Loose rings on a caster's stem set how high the front of a mower rides. The owner moves them from above the caster's sleeve to below it, or back.

Needs:
- The stem is 24.9 mm thick. From the top of its 38 mm collar to the underside of the pin that closes it, 198.25 mm is free. The sleeve takes 135 mm of this, and five equal rings fill the rest with a little play.
- Two rings moved must change the height by 25 mm.
- The sleeve's end face is 40 mm outside, with a 28 mm bore.
- The load is up to 1.7 kN, while the stem turns.
- Rings go on and off by hand, with muddy or gloved fingers.
- They are hosed down and left outdoors.

Ten per mower make 3,000 a year.

Two rings for 25 mm makes each one 12.5 mm high. Five of them and the sleeve take 62.5 + 135 = 197.5 mm, which leaves 0.75 mm of play under the pin: the stem turns freely and hardly rattles.

The outside is 38 mm, like the stem's collar. Against the sleeve's face the ring bears from about 29 to 37 mm diameter, some 415 mm². The 1.7 kN gives 4 N/mm² there, low enough for greasy steel that turns slowly.

The bore of 25.5 mm has 0.6 mm of play on the stem, so a ring drops on by hand even with some dirt. Both ends are chamfered by 0.5 mm, which helps it start on the stem and leaves no sharp edge for fingers.

The rings are turned and parted off from S355 bar: at 3,000 a year that is quick lathe work, and it gives two square faces. Zinc keeps them from rusting onto the stem.

The model, in CadQuery:

```python
"""Spacer."""

import cadquery as cq

EDGE = 0.5
STEM_D = 25
SPACER_D = 38
SPACER_H = 12.5

result = (
    cq.Workplane("XY")
    .circle(SPACER_D / 2)
    .circle((STEM_D + 0.5) / 2)
    .extrude(SPACER_H)
    .faces("<Z or >Z")
    .edges()
    .chamfer(EDGE)
)
```
